A palletizing robot's steel pedestal has an opening 270 mm wide and 440 mm high, with 70 mm corner radii, through which a fitter reaches the floor anchors and cables, and it needs a removable cover. The wall around it is 8 mm thick, flat for 410 mm across and for 340 mm above and below the opening's centre, and has ten M8 threads, which lie at (±152, ±152), (±96, ±236) and (±152, 0) mm from that centre. The cover carries no load but gets knocked by pallets in dusty halls, one person must be able to lift it off, and 150 are needed a year.

The cover only has to close the hole, survive knocks and come off easily, so it is a flat plate with no frame or hinge. I laser-cut it from 4 mm S235 and paint it; outline and holes come from one cut.

At 336 x 510 mm it overlaps the opening by 33 mm at the sides and 35 at the top and bottom. That puts all ten screws on solid wall, with at least 15 mm from each screw's centre to the cover's edge. The corners have a radius of 95, so the rim keeps roughly the same width round the opening's own 70 mm corners, and no sharp corner sticks out to catch a sleeve.

The holes are 9 mm, which gives the M8 screws room for the scatter of a bent and welded wall. The plate weighs about 5 kg, so one person can hold it while starting the screws.

The part in CadQuery (millimetres):

```python
"""Hatch."""

import cadquery as cq


def corners(x, y):
    return [(x, y), (-x, y), (-x, -y), (x, -y)]


CLEAR = {3: 3.4, 4: 4.5, 5: 5.5, 6: 6.6, 8: 9, 10: 11, 12: 13.5, 16: 17.5}
HATCH = (336, 510, 95)
HATCH_T = 4
HATCH_SCREWS = [*corners(152, 152), *corners(96, 236), (152, 0), (-152, 0)]


def drill(body, points, d, z0, z1):
    tools = cq.Workplane("XY", origin=(0, 0, z0)).pushPoints(points).circle(d / 2).extrude(z1 - z0)
    return body.cut(tools)


length, width, radius = HATCH
hatch = cq.Workplane("XY").rect(length, width).extrude(HATCH_T).edges("|Z").fillet(radius)
hatch = drill(hatch, HATCH_SCREWS, CLEAR[8], 0, HATCH_T)

result = hatch
```
